- Job: lead the RF return current of a sputtering table from its turning spindle into a fixed earthed hood. Otherwise it would flow through the spindle's ball bearings.
- Current: 24 A at 13.56 MHz.
- Spindle: stainless steel, silvered, 40 mm across, 10 rpm, standing up through the hood's middle.
- Hood: flat top face 80 mm across with a 42 mm hole. Six M4 threads on a 71 mm circle, the first at 15°.
- Room: hood and spindle travel together down through a 90 mm hole in a fixed plate. Above the hood's face 60 mm are free.
- Surroundings: dry air inside a closed console.
- Quantity: 20 a year.

A sliding contact has to press evenly on a turning shaft for years, so this is a ring of springs. Beryllium copper strip, bought hard, combines spring strength with good conduction. It is 0.3 mm thick, etched to shape and folded, then silvered, because at 13.56 MHz the current keeps to the outer 0.02 mm. It is not cut by laser, which would raise poisonous beryllium fume.

Twelve fingers, 4 mm wide, share the 24 A at 2 A each. Standing all round the spindle, they give the current a short, wide path that it prefers to the bearings.

Each finger is about 17 mm long and is bent 7° further in than it sits, so the spindle pushes it back 2.1 mm. That strains it 0.32% (1.5 × 0.3 × 2.1 / 17.3²) and gives about 1.4 N (3 × 125 000 × 0.009 × 2.1 / 17.3³).

The flat ring is 80 mm outside, like the hood, and so passes the 90 mm hole. Its six screw holes lie midway between fingers.

The model, in FreeCAD:

```python
"""Earth ring. Twelve fingers, 2 A and 1.4 N each, lead the return from the silvered spindle straight into the hood. With 2 nH against some 150 by the bearings, 99% goes this way.
Each is pressed back 2.1 and strained 0.32%, under half of what the mill-hardened strip bears.
The fingers are drawn as they sit on the spindle: fold them 7 degrees further in."""

import math
import FreeCAD as App
import Part
from FreeCAD import Vector

SPINDLE_D = 40
HOOD_D = 80
EARTH_RING_SCREWS = 71


def polar(radius, angle):
    return Vector(radius * math.cos(math.radians(angle)), radius * math.sin(math.radians(angle)), 0)


def ring_of(count, circle, start=0):
    return [polar(circle / 2, start + 360 * k / count) for k in range(count)]


def folded(points, t, width, bend=1):
    """A sheet bent at the points of (x, z) with an inside radius of so many thicknesses; the metal lies to the left of the line."""
    line = [Vector(x, 0, z) for x, z in points]
    ways = [(b - a).normalize() for a, b in zip(line, line[1:])]
    lefts = [Vector(-w.z, 0, w.x) for w in ways]
    other = [p + (a + b) * (t / (1 + a.dot(b))) for p, a, b in zip(line, lefts[:1] + lefts, lefts + lefts[-1:])]
    section = Part.Face(Part.makePolygon(line + other[::-1] + line[:1]))
    section.translate(Vector(0, -width / 2, 0))
    sheet = section.extrude(Vector(0, width, 0))
    for p, q, a, b in zip(line[1:], other[1:], ways, ways[1:]):
        inner, outer = (q, p) if a.cross(b).y < 0 else (p, q)
        for corner, radius in ((inner, bend * t), (outer, (bend + 1) * t)):
            edges = [e for e in sheet.Edges if e.CenterOfMass.distanceToPoint(corner) < 1e-4]
            sheet = sheet.makeFillet(radius, edges)
    return sheet


FINGER_SCREWS = ring_of(6, EARTH_RING_SCREWS, 15)


def fingers(line, t, width, angles):
    """Contact fingers round z, each bent along the line of (radius, z)."""
    finger = folded(line, t, width, 2)
    return [finger.rotated(Vector(0, 0, 0), Vector(0, 0, 1), angle) for angle in angles]


FINGER_T, EARTH_FINGERS = 0.3, range(0, 360, 30)

ring = Part.makeCylinder(HOOD_D / 2, FINGER_T).cut(Part.makeCylinder(62 / 2, FINGER_T))
ring = ring.multiFuse(fingers([(22, 17), (SPINDLE_D / 2 - 0.23, 14), (30, 0), (33, 0)], FINGER_T, 4, EARTH_FINGERS))
ring = ring.cut([Part.makeCylinder(4.5 / 2, FINGER_T, p) for p in FINGER_SCREWS])

result = ring.removeSplitter()
Part.show(result)
```
